This is the zero-end section of a 2 m folding rule used on damp building sites. 500,000 are needed a year. Lengths run from the measuring face of its end cap; the pivot is at 200 mm.

- End cap, 0.4 mm strip: 16 mm wide, 3.2 mm over its legs, flush all round. Legs reach 1.2 mm at the edges, 3.3 mm mid-width. On the joint face a claw 4 mm wide, inner face at 3.7 mm, goes 1.6 mm deep.
- Joint face, centred on the pivot: spring plate 29 x 9.5 mm, level with the face. Four tangs, 5 x 0.5 mm and 2.3 mm deep, lie at ±12 mm along, ±4.5 mm across.
- Behind it: backing spring, 17 x 9.5 mm with 4.5 mm arms to 28.5 mm. Both together take 1.81 mm.
- Other face: flush rivet head, 6 x 0.4 mm, with a 2.8 mm press-in neck.
- Moment at the pivot: 0.9 N·m, either plane.
- Millimetre marks on both faces. The next slat covers the joint face beyond 177 mm.

The cap fixes the section at 16 x 3.2 mm. Beech with the grain lengthwise keeps its length in damp and is light; paint and a final lacquer seal it.

The wood starts at 0.4 mm, so the cap's outside is the true zero. Rebates 0.4 mm deep sink its legs. The claw's slot has its wall at 3.7 mm, so the claw pulls against 3.3 mm of solid wood.

At the pivot the pocket is 1.83 mm deep, which leaves a 1.37 mm floor, and 0.97 mm over the rivet's head. That is thin, so I keep the pocket to 9.8 mm wide, with 3.1 mm of wood on each side. The tangs press into 0.4 mm slits sawn along the grain, which cut few fibres. The slat runs 24.5 mm past the pivot, closing the pocket with 8.5 mm of wood.

Marks are pressed and inked, and drawn as grooves 0.1 mm deep. They start at 2 mm, clear of the cap at the edges, and stop at 182 mm on the joint face.

CAD program (CadQuery, mm):

```python
"""First slat. x = 0 lies 100 mm from the cap's measuring face, so the pivot is at x = 100; the joint face is up, at z = 1.6.
What is named for a catch plate or a washer belongs to the joint's other side, on the next slat, and is not cut here."""

import math
import cadquery as cq

PITCH = 200
WIDTH = 16
THICK = 3.2
OVERHANG = 24.5  # past the pivot, where the end is an arc about it; the zero end is cut square
PIVOT_X = PITCH // 2
SINK_D = 6.2  # counterbore for a rivet's head or washer
PIVOT_D, PIVOT_CHAMFER = 2.7, 0.15
TICK_LENGTHS = {100: WIDTH / 2, 10: 5.5, 5: 4.5, 1: 3.5}  # every so many mm: length from the edge
TICK_DEPTH, TICK_ANGLE = 0.1, 90
LAST_TICK = PIVOT_X + 23
ZERO_TICK = -PIVOT_X + 2  # the first one beyond the ends of the cap's arc
CATCH_TICK = PIVOT_X + 16  # the last one on a catch plate's face
SPRING_TICK = PIVOT_X - 18  # and on a spring plate's, where the next slat covers the rest
STRIP = 0.5
PLATE_L = 29
LEAF_W = 9.5
TRACK_L, TRACK_W = 14.4, 13.8  # the catch plate's, on which the catches ride
TANG_SPAN = LEAF_W
TANG_W = 5
TANG_DEPTH = 2.3
TANG_BEND = 0.75
TANG_X, TANG_Y = (PLATE_L - TANG_W) / 2, (TANG_SPAN - STRIP) / 2
PROUD = 0.1  # the catch plate stands above the bare wood, the spring plate is level with it
BACKING_L, ARM_W = 28.5, 4.5  # its middle is the leaf's
STUD_H = 0.75
POCKET_R, SEAT_PLAY = 1.5, 0.3
LACQUER, PLATE_PAINT = 0.02, 0.015  # the seats are deeper by these coats
COATED = STRIP + 2 * PLATE_PAINT
CATCH_DEPTH = COATED + LACQUER - PROUD
SHALLOW, DEEP = 0.75, 2 * COATED + STUD_H + LACQUER  # clear of the leaf's ends, and under the backing spring
SPRING_SEATS = [(PLATE_L + 3, LEAF_W + SEAT_PLAY, SHALLOW),  # length, width, depth
                (PLATE_L - 2 * TANG_W, LEAF_W + SEAT_PLAY, DEEP), (BACKING_L + 2, ARM_W + SEAT_PLAY, DEEP)]
CATCH_SEATS = [(PLATE_L, TANG_SPAN + 1, CATCH_DEPTH),  # fits the plate's ends
               (TRACK_L + SEAT_PLAY, TRACK_W + SEAT_PLAY, CATCH_DEPTH)]
SLIT_W, SAW_D = STRIP - 0.1, 10  # a sawn slit along the grain grips each tang on both faces
SLIT_L, SLIT_DEPTH = TANG_W - 2, TANG_DEPTH + 0.1  # the flat of its floor; the depth is from the plate's face
MOUTH_DEPTH = STRIP + TANG_BEND  # a vee leads the tang in and clears its bend
HEAD_H, CURL_H = 0.4, 0.3  # the head and the rolled tail lie flush in their counterbores
WASHER_T = 0.5
WASHER_SINK = WASHER_T + CURL_H
CAP_T, CAP_BEND = 0.4, 0.4
LEG_EDGE, LEG_MIDDLE = 1.2, 3.3  # the legs end in an arc
CAP_PLAY, TIP_CHAMFER = 0.1, 0.3
CLAW_W = 4
CLAW_X = LEG_MIDDLE + CAP_BEND  # its inner face, which bears on the wall of its slot
CLAW_SLOT_W, CLAW_SLOT_DEPTH, CLAW_VEE = 2, 1.8, 0.85  # the vee clears the claw's bend


def tick_length(x):
    """How far the tick at x reaches in from the edge."""
    return next(length for every, length in TICK_LENGTHS.items() if x % every == 0)


def graduation(first, last, face):
    """The grooves of the upper (1) or the lower face (-1), from one millimetre to another."""
    half = TICK_DEPTH * math.tan(math.radians(TICK_ANGLE / 2))
    grooves = []
    for length in TICK_LENGTHS.values():
        groove = (
            cq.Workplane("XZ", origin=(0, -WIDTH / 2, face * THICK / 2))
            .polyline([(-half, 0), (0, -face * TICK_DEPTH), (half, 0)])
            .close()
            .extrude(-length)
            .mirror("XZ", union=True)
        )
        solids = groove.solids().vals()
        grooves += [s.moved(cq.Location((x, 0, 0)))
                    for x in range(first, last + 1) if tick_length(x) == length for s in solids]
    return grooves


def plate_level(spring):
    """How far a plate's working face stands above the wood."""
    return 0 if spring else PROUD


def joint_recess(spring):
    """What a joint takes out of a slat: a plate's pocket from above, a counterbore from below.
    The rivet's head lies behind the spring plate, its washer behind the catch plate."""
    level, sink = plate_level(spring), HEAD_H if spring else WASHER_SINK
    recess = cq.Workplane("XY").circle(PIVOT_D / 2).extrude(THICK / 2, both=True)
    for length, width, depth in SPRING_SEATS if spring else CATCH_SEATS:
        seat = (
            cq.Workplane("XY", origin=(0, 0, THICK / 2))
            .rect(length, width)
            .extrude(-depth)
            .edges("|Z")
            .fillet(POCKET_R)
        )
        recess = recess.union(seat)
    mouth = MOUTH_DEPTH - level
    for x, y in ((sx * TANG_X, sy * TANG_Y) for sx in (1, -1) for sy in (1, -1)):
        vee = (
            cq.Workplane("XY", origin=(x, y, THICK / 2))
            .slot2D(TANG_W + 2 * mouth, 2 * mouth)
            .extrude(SLIT_W / 4 - mouth, taper=45)
        )
        slit = (
            cq.Workplane("XZ", origin=(x, y, THICK / 2 + level - SLIT_DEPTH + SAW_D / 2))
            .slot2D(SLIT_L + SAW_D, SAW_D)
            .extrude(SLIT_W / 2, both=True)
        )
        recess = recess.union(vee).union(slit)
    recess = recess.union(cq.Workplane("XY", origin=(0, 0, -THICK / 2)).circle(SINK_D / 2).extrude(sink))
    if spring:
        recess = recess.union(
            cq.Workplane("XY", origin=(0, 0, sink - THICK / 2))
            .circle(PIVOT_D / 2 + PIVOT_CHAMFER)
            .extrude(PIVOT_CHAMFER, taper=45)
        )
    return recess.translate((PIVOT_X, 0, 0))


def leg_outline(play=0):
    """A leg of the cap, seen on the slat's face."""
    return (
        cq.Workplane("XY")
        .moveTo(0, -WIDTH / 2)
        .lineTo(LEG_EDGE + play, -WIDTH / 2)
        .threePointArc((LEG_MIDDLE + play, 0), (LEG_EDGE + play, WIDTH / 2))
        .lineTo(0, WIDTH / 2)
        .close()
    )


spring = True

tip = CAP_T - PIVOT_X  # the wood is short by the cap's thickness
slat = (
    cq.Workplane("XY")
    .slot2D(PITCH + 2 * OVERHANG, 2 * OVERHANG)
    .extrude(THICK / 2, both=True)
    .intersect(
        cq.Workplane("XY", origin=(tip, 0, 0)).box(2 * PITCH, WIDTH, THICK, centered=(False, True, True))
    )
)
for side in (1, -1):  # rebates that sink the cap's legs flush
    slat = slat.cut(
        leg_outline(CAP_PLAY).extrude(-side * CAP_T).translate((-PIVOT_X, 0, side * THICK / 2))
    )
slat = slat.faces("<X").edges("|Y").chamfer(TIP_CHAMFER)

claw = (CLAW_X - PIVOT_X, 0, THICK / 2)
slat = slat.cut(
    cq.Workplane("XY", origin=claw)
    .moveTo(CLAW_SLOT_W / 2, 0)
    .slot2D(CLAW_W + CLAW_SLOT_W, CLAW_SLOT_W, 90)
    .extrude(-CLAW_SLOT_DEPTH)
)
slat = slat.cut(
    cq.Workplane("XY", origin=claw)
    .slot2D(CLAW_W + 2 * CLAW_VEE, 2 * CLAW_VEE, 90)
    .extrude(-CAP_T - CAP_BEND, taper=45)
)

slat = slat.cut(joint_recess(spring))
ticks = graduation(ZERO_TICK, SPRING_TICK if spring else CATCH_TICK, 1) + graduation(ZERO_TICK, LAST_TICK, -1)
slat = slat.cut(cq.Compound.makeCompound(ticks))

result = slat
```
